A servo motor needs a middle housing that grips its stator and carries away the heat. Measure from the shaft axis and the front face; y is up, sizes in mm.

1. Length 52 between two end castings. Their spigots, 3.5 long with O-rings, fit bores of 75 in front and 76 at the rear.
2. The steel stack is 76.1 (0/-0.09) across and lies from 8 to 44. It must have no play from -10 to 100 °C; an epoxy film is allowed.
3. A 2 mm pin, 3 long, enters from above at x = 6.5, 42.3 from the front, its tip at y = 36.6.
4. M4 screws pass at (±22, ±35.3). Dowels of 2 mm enter both ends by 3.5 at (37, 17).
5. M6 cap heads, 10 across, must pass along the corners at (±31.8, ±31.8).
6. A cable hood stands on a flat at y = 39.7. Stay within 80 square.
7. Torque 5.2 N m; 20,000 a year.

The section is constant from end to end, so I extrude it, saw it and bore it. A casting's draft would use up the thin walls.

The screw heads push the corners in to 26 mm from the axis, with a 6 mm radius. That leaves 1.25 mm of wall over the 76 mm bore. The lobes beside the corners hold the long screws.

The bore is held 0 to 0.03 under size, so the stack is 0.01 to 0.13 mm tight. If the wall were even, the tightest fit would stretch it to 69,000 x 0.13 / 76 = 118 MPa. The thin corners take more, by estimate about 200 MPa at -10 °C, so the alloy is 6061-T6 with 240 MPa.

Heat loosens the fit. From 20 to 100 °C the aluminium grows (23.6 - 12) x 10⁻⁶ x 80 x 76 = 0.07 mm more than the steel, so the lightest fit would have 0.06 mm of play. The frame must therefore be shrunk on over a film of epoxy, cured at 120 °C, which fills that gap.

The front 8 mm stays at 75 mm diameter and forms a 0.5 mm shoulder that stops the stack. Both mouths have long lead-ins for the O-rings. The dowel holes are 2.1 mm wide and 3.8 mm deep, to slip over their pins.

CAD program (build123d, mm):

```python
"""Frame, with z = 0 on its front face; the _Z stations count from the motor's mounting face, 17 in front of that."""

import math
from build123d import *

FRAME_Z = 17
BRACKET_Z = 69
FRAME_L = BRACKET_Z - FRAME_Z
FLAT, RECESS, RECESS_R, LOBE_R, SIDE_R = 39.7, 26, 6, 4, 2  # section of the body
TIE_X = 22
TIE_Y = 35.3
TIE_HOLE = 4.5
TIES = [(i * TIE_X, j * TIE_Y) for i in (1, -1) for j in (1, -1)]
DOWEL_REAM = 1.98
DOWEL_SLIP = 2.1
DOWEL_XY = (37, 17)
SLIP_DEPTH = 3.8
STATOR_PIN_X = 6.5
STATOR_PIN_Z = 59.3
STATOR_PIN_L = 3
FRONT_BORE = 75
REAR_BORE = 76
STACK_Z = 25


def tan(degrees):
    return math.tan(math.radians(degrees))


def outline(corners, plane=Plane.XY):
    """A sketch through corners (u, v) or (u, v, radius)."""
    area = sum(a[0] * b[1] - a[1] * b[0] for a, b in zip(corners, corners[1:] + corners[:1]))
    with BuildSketch(plane) as sketch:
        Polygon(*[c[:2] for c in (corners if area > 0 else corners[::-1])], align=None)
        for u, v, radius in (c for c in corners if len(c) == 3):
            fillet(sketch.vertices().sort_by_distance((u, v, 0))[0], radius)
    return sketch.sketch


def profile(corners):
    """Half a section (r, z), to revolve about Z."""
    return outline(corners, Plane.XZ)


def both_sides(corners):
    """Corners and their mirror image in the u axis."""
    return corners + [(u, -v, *r) for u, v, *r in corners[::-1]]


def body_corners(grow=0, proud=0):
    """The square body with its four recessed corners."""
    flat, recess = FLAT + grow + proud, RECESS + grow
    quarter = [(flat, recess, SIDE_R + grow), (recess, recess, RECESS_R - grow), (recess, flat, LOBE_R + grow)]
    return both_sides(quarter + [(-u, v, r) for u, v, r in quarter[::-1]])


def blind_hole(d, depth, mouth, way):
    """A drilled hole with its point."""
    steps = [(0, 0), (d / 2, 0), (d / 2, depth), (0, depth + d / 2 * tan(20))]
    with BuildPart() as hole:
        revolve(profile([(u, mouth + way * v) for u, v in steps]), Axis.Z)
    return hole.part


def top_face(height=FLAT):
    """The face that the hoods stand on, with x along the motor."""
    return Plane((0, height, 0), x_dir=(0, 0, 1), z_dir=(0, 1, 0))


def frame_bore_corners():
    """The frame's bore from the rear, with lead-ins for the O-rings and a shoulder for the stack."""
    rear, front, step = REAR_BORE / 2, FRONT_BORE / 2, STACK_Z - FRAME_Z
    return [(rear + 0.3, FRAME_L), (rear, FRAME_L - 0.7), (rear, step), (front, step), (front, 0.7), (front + 0.3, 0)]


with BuildPart() as frame:
    extrude(outline(body_corners()), FRAME_L)
    revolve(profile([(0, FRAME_L), *frame_bore_corners(), (0, 0)]), Axis.Z, mode=Mode.SUBTRACT)
    with Locations(*TIES):
        Hole(TIE_HOLE / 2)
    with Locations(DOWEL_XY):
        for face, way in ((0, 1), (FRAME_L, -1)):
            add(blind_hole(DOWEL_SLIP, SLIP_DEPTH, face, way), mode=Mode.SUBTRACT)
    with Locations(top_face()), Locations((STATOR_PIN_Z - FRAME_Z, STATOR_PIN_X)):
        Hole(DOWEL_REAM / 2, STATOR_PIN_L)

result = frame.part
```
